Each of a cleaning robot's two water tanks has a quarter-turn cap. A seal is needed between cap and tank.

- The tank's mouth is 104 mm in diameter. Two notches for the cap's lugs reach 113 mm across at their corners.
- The cap's flange is 126 mm in diameter. Locked, its flat underside stands 3.4 mm above the tank.
- The tank's top is a rough moulded face, flat only within about 1 mm.
- One tank works under 0.08 bar of suction; both get shaken and tilted when carried.
- The cap is opened daily by hand, and the seal must come away with it.
- Water with detergent and dirt.
- 4,000 seals a year.

The uneven tank face calls for a soft, thick seal; an O-ring would need a machined groove. I use closed-cell EPDM foam, which stands up to detergent and does not soak up water. A steel-rule die cuts it from sheet, so the tool is cheap.

The ring is 5 mm thick. Locked at 3.4 mm it is squeezed by 1.6 mm, about a third, which is more than the 1 mm that the tank's face may be out. A quarter turn by hand can still close it.

The bore is 114.5 mm, so the ring lies wholly outside the notches, with 0.7 mm to spare at their corners. A bore under 113 mm would leave part of the ring over open air. The outside is 126 mm, flush with the cap's flange, which leaves a sealing face 5.75 mm wide. The ring is glued to the cap and lifts off with it.

CAD program (CadQuery, mm):

```python
"""Cap gasket."""

import cadquery as cq

MOUTH_D = 104
GASKET = (MOUTH_D + 10.5, MOUTH_D + 22, 5)

bore, d, thickness = GASKET

result = cq.Workplane("XY").circle(d / 2).circle(bore / 2).extrude(thickness)
```
